The control valve of a camping stove screws onto a gas canister and hangs with it. Design its body. Heights are from its underside.

- Hanger: a 1.5 mm plate underneath, with a 16.4 mm eye and two M3 × 6 screws 11.5 mm from the axis, square to the spindle.
- Canister: sealing face at −5 mm, with a 5.7 mm lip 0.5 mm high; 7/16-28 UNEF thread 4.3 mm long. Well floor at −10.5 mm. O-ring 7.5 × 2.
- Centre pin: 2.52 mm shank, 4 mm long; collar 6.6 × 1.1 mm, on which the lip stops.
- Spindle: axis at +7 mm. O-rings on a 5.9 mm land; 45° cone and 1.25 mm needle shutting 3 mm past the canister's axis; lift 1.5 mm.
- Gland nut: M8 × 0.75, seating 15 mm out.
- Keeper pin: 1.5 × 10, upright, 8.15 mm along the spindle and 2.6 mm beside it.
- Hose tail opposite: M5 × 0.8, 7 mm long, O-ring 5 × 1.
- 3.5 bar; 3,000 a year.

Everything turns on where the canister stops. The O-ring's face is at −3.4 mm. The pin's collar takes 1.1 mm and the lip 0.5 mm, so the 2 mm ring is left 1.6 mm: 20% squeeze. An undercut 11.5 mm wide keeps the ring in behind the thread. The thread runs from −6.05 to −9 mm, just over three turns, and ends 0.3 mm before the canister's does.

Gas rises through a 2.5 mm hole into the 6 mm spindle bore, ahead of the stem's seals. It leaves by a 1.2 mm seat, which the 1.25 mm needle sizes when first shut. A tapered lead-in saves the O-rings from the bore's edge.

The body is 32 mm round and 13 mm high, which leaves 3 mm outside the M3 threads. Two flats, 15 mm from the axis, seat the gland nut and the hose tail's seal. The keeper's hole is drilled from above.

Brass C360 cuts clean threads and lets the seat bed in. It is turned, drilled in a jig, milled for both ports, and nickel-plated.

The model, in CadQuery:

```python
"""Valve body."""

import cadquery as cq
from math import radians, tan

HANGER_SCREW_R = 11.5
HANGER_SCREW_D = 3
HANGER_TAP = 6
VALVE_D, VALVE_H, SPIGOT_D, SPIGOT_L = 32, 13, 16, 9  # the spigot ends short of the run-out of the canister's thread
CAN_THREAD = 11.11
CAN_SEAL_Z, RECESS_D, RECESS_W = -3.4, 11.5, 2.65  # an undercut holds the O-ring 7.5 x 2 and takes the tap's lead
PROBE_SEAT = 2.5
SPINDLE_Z, PORT_FACE, SEAT_X, SEAT_D, STEM_BORE, LEAD_IN, LEAD_ANGLE = 7, 15, -3, 1.2, 6, 0.3, 30
GLAND_D = 8
GLAND_PITCH = 0.75
GLAND_TAP = 7
GLAND_DEEP = 8.2
LIFT = 1.5
LAND_OUT = 5.9
KEEPER_D = 1.5
KEEPER_Y = 2.6
KEEPER_DEEP = 11
OUTLET_D, OUTLET_PITCH, OUTLET_TAP, OUTLET_DEEP, OUTLET_SEAL = 5, 0.8, 8.2, 9.5, (7, 0.8)  # seat for an O-ring 5 x 1
EDGE = 0.5  # chamfer on turned pieces


def turned(profile):
    """A solid about z from corners (radius, z)."""
    return cq.Workplane("XZ").polyline(profile).close().revolve(360, (0, 0, 0), (0, 1, 0))


def drilled(d, depth, *bores):
    """A blind hole with the drill's point, down from z = 0, opened out by bores (diameter, depth), widest first."""
    profile, top = [(0, 0)], 0
    for width, bottom in (*bores, (d, depth)):
        profile += [(width / 2, -top), (width / 2, -bottom)]
        top = bottom
    return turned(profile + [(0, -depth - 0.3 * d)])


KEEPER = (LAND_OUT + LIFT + KEEPER_D / 2, KEEPER_Y, VALVE_H)
HANGER_SCREWS = [(0, k * HANGER_SCREW_R) for k in (1, -1)]
VALVE_UNDERSIDE = [(SPIGOT_D / 2 - EDGE, -SPIGOT_L), (SPIGOT_D / 2, EDGE - SPIGOT_L), (SPIGOT_D / 2, 0), (VALVE_D / 2 - EDGE, 0), (VALVE_D / 2, EDGE)]
VALVE_PROFILE = [(PROBE_SEAT / 2, SPINDLE_Z), (PROBE_SEAT / 2, CAN_SEAL_Z), (RECESS_D / 2, CAN_SEAL_Z), (RECESS_D / 2, CAN_SEAL_Z - RECESS_W), (CAN_THREAD / 2, CAN_SEAL_Z - RECESS_W),
                 (CAN_THREAD / 2, -SPIGOT_L), *VALVE_UNDERSIDE, (VALVE_D / 2, VALVE_H - EDGE), (VALVE_D / 2 - EDGE, VALVE_H), (0, VALVE_H), (0, SPINDLE_Z)]

# a flat for each port
body = turned(VALVE_PROFILE).intersect(cq.Workplane("XY").box(2 * PORT_FACE, 2 * VALVE_D, 2 * VALVE_D))

# gland thread, O-ring bore with its lead-in, and needle seat
gland = turned([
    (0, 0),
    (GLAND_D / 2, 0),
    (GLAND_D / 2, -GLAND_TAP),
    ((GLAND_D - GLAND_PITCH) / 2, -GLAND_TAP),
    ((GLAND_D - GLAND_PITCH) / 2, -GLAND_DEEP),
    (STEM_BORE / 2 + LEAD_IN, -GLAND_DEEP),
    (STEM_BORE / 2, -GLAND_DEEP - LEAD_IN / tan(radians(LEAD_ANGLE))),
    (STEM_BORE / 2, SEAT_X - PORT_FACE),
    (SEAT_D / 2, SEAT_X - PORT_FACE),
    (SEAT_D / 2, -PORT_FACE - 8),
    (0, -PORT_FACE - 8),
])
body = body.cut(gland.rotate((0, 0, 0), (0, 1, 0), 90).translate((PORT_FACE, 0, SPINDLE_Z)))

outlet = drilled(OUTLET_D - OUTLET_PITCH, OUTLET_DEEP, OUTLET_SEAL, (OUTLET_D, OUTLET_TAP))
body = body.cut(outlet.rotate((0, 0, 0), (0, 1, 0), -90).translate((-PORT_FACE, 0, SPINDLE_Z)))

body = body.cut(drilled(KEEPER_D, KEEPER_DEEP).translate(KEEPER))

screw_hole = drilled(HANGER_SCREW_D - 0.5, HANGER_TAP + 1.5, (HANGER_SCREW_D, HANGER_TAP)).rotate((0, 0, 0), (1, 0, 0), 180)
for x, y in HANGER_SCREWS:
    body = body.cut(screw_hole.translate((x, y, 0)))

result = body
```
